Inside a thruster's pod, an electric motor sits between its controller and the propeller. This part holds the shaft's front bearing.

Datum: a step in the pod where the bore widens from 50 to 60 mm; distances run aft.
- The part goes in from aft and rests against the step. The motor's windings start at 21 mm.
- Bearing: 6001, 12 × 28 × 8 mm, lying from 4 to 12 mm.
- The rear bearing fixes the shaft lengthwise. This one must be free to move forward a little as the shaft warms.
- Three motor leads, about 4.5 mm thick, pass from controller to motor 21 mm from the axis and 60 degrees apart.
- Radial load: about 32 N, when litter jams a blade.
- Dry inside, warm. 40 a year.

Concentricity decides this part, since the rotor turns close inside the stator. A ring of 6061-T6 is turned with its outside and bearing seat in one chucking, so the two share an axis.

The outside is 59.95, a close fit in the 60 bore with room for a film of adhesive. It is 12 thick, ending flush with the bearing and 9 short of the windings.

The seat is 28.02 across and 8.5 deep for an 8 mm bearing. That half millimetre lets the shaft grow forward without clamping both bearings. A shoulder bored to 23 stops the outer ring and stays clear of the inner one.

Six notches, 6 wide and open to the rim, let the leads drop in sideways. Only three are used, but six allow the ring to go in at any sixth of a turn. They end 4 mm outside the seat, which is ample for 32 N.

The model, in build123d:

```python
"""Bearing carrier."""

from build123d import *

BEARINGS = {"6004": (20, 42, 12, 27), "6001": (12, 28, 8, 17.1)}  # bore, outside, width, over the inner ring
SEAT_PLAY = 0.02  # H7, and no retaining compound: this bearing must slide in its seat
POD_SEAT_D = BEARINGS["6001"][1] + SEAT_PLAY
STATOR_D = 60
CARRIER_T = 12
PHASE_R = 21
PHASE_SLOT = 6
END_FLOAT = 0.5  # before the front bearing, so that the tail shuts and the warm shaft grows without clamping the bearings


def outline(points, radius=0, mode=Mode.ADD):
    """A polygon with rounded corners in the open sketch."""
    turning = sum(a[0] * b[1] - a[1] * b[0] for a, b in zip(points, [*points[1:], points[0]]))
    face = Face(Wire.make_polygon(points if turning > 0 else points[::-1]))
    add(face.fillet_2d(radius, face.vertices()) if radius else face, mode=mode)


def turned(points, mode=Mode.ADD):
    """Revolves (radius, z) points about Z."""
    with BuildSketch(Plane.XZ) as half:
        outline(points)
    revolve(half.sketch, Axis.Z, mode=mode)


CARRIER_NOTCHES = 6
SPIGOT_D = STATOR_D - 0.05
SHOULDER_D = 23

outside, depth = POD_SEAT_D, BEARINGS["6001"][2] + END_FLOAT
with BuildPart() as part:
    turned([(SHOULDER_D / 2, 0), (SPIGOT_D / 2 - 0.5, 0), (SPIGOT_D / 2, 0.5), (SPIGOT_D / 2, CARRIER_T - 0.5), (SPIGOT_D / 2 - 0.5, CARRIER_T),
            (outside / 2 + 0.5, CARRIER_T), (outside / 2, CARRIER_T - 0.5), (outside / 2, CARRIER_T - depth), (SHOULDER_D / 2, CARRIER_T - depth)])  # 6001 seat, H7
    with BuildSketch():
        with PolarLocations(PHASE_R + STATOR_D / 4, CARRIER_NOTCHES):
            SlotCenterToCenter(STATOR_D / 2, PHASE_SLOT)
    extrude(amount=CARRIER_T, mode=Mode.SUBTRACT)

result = part.part
```
